**Lower cross member of a lift carriage**

The carriage has two upright cheeks of 20 mm plate, each guided on its own rail. This member ties them together at the height of the deck they carry.

- Cheeks' inner faces: 910 mm apart, parallel.
- Its axis comes down to 57 mm above the floor at the bottom of the travel.
- While a pallet rolls on from one end, about 5.9 kN stands on one cheek's side and nothing on the other. The cheeks must not turn against each other.
- Starting and stopping the pallet pushes about 0.4 kN along the member.
- Painted with the carriage; wet floors possible.
- 40 a year.

Uneven loading tries to turn one cheek against the other, which twists the member between them. A closed tube suits this: a 60 x 60 x 6 hollow section is about 60 times as stiff in torsion as the same tube slit along its length. The 0.4 kN along it is minor.

With a half height of 30 mm it stays 27 mm above the floor at the bottom of the travel.

S235 section is sawn square to 910 mm, so its ends set the distance between the cheeks during welding. Welding closes both ends. One 4.5 mm hole, 40 mm from an end, lets hot air out as the last seam is made. The bar is painted with the carriage.

The model, in CadQuery:

```python
"""Crossbar, along z from one cheek's inner face to the other's; +y, the side with the vent hole, faces the floor."""

import cadquery as cq

CHAIN_PITCH = 12.7  # ISO 606 08B-1
DECK_FIRST = 63.5
DECK_PITCH = 10 * CHAIN_PITCH
MAST_W = 1270
ARM_T = 60
ARM_Y = DECK_FIRST + DECK_PITCH / 2 - ARM_T / 2
ARM_SHIM_T = 3  # chosen from 0.5 to 6 thick to suit the two weldments
CHEEK_Y = ARM_Y + ARM_T + ARM_SHIM_T
CHEEK_T = 20
CHEEK_IN = CHEEK_Y + CHEEK_T
BAR = 60
BAR_WALL = 6
VENT_D = 4.5


def hollow_section(w, h, wall, length):
    """A length of EN 10219 hollow section along z."""
    bore = (
        cq.Workplane("XY")
        .rect(w - 2 * wall, h - 2 * wall)
        .extrude(length)
        .edges("|Z")
        .fillet(wall)
    )
    return (
        cq.Workplane("XY")
        .rect(w, h)
        .extrude(length)
        .edges("|Z")
        .fillet(2 * wall)
        .cut(bore)
    )


w = BAR
h = BAR
wall = BAR_WALL
length = MAST_W - 2 * CHEEK_IN

vent = cq.Workplane("XZ", origin=(0, h / 2, 40)).circle(VENT_D / 2).extrude(wall)
tube = hollow_section(w, h, wall, length).cut(vent)

result = tube
```
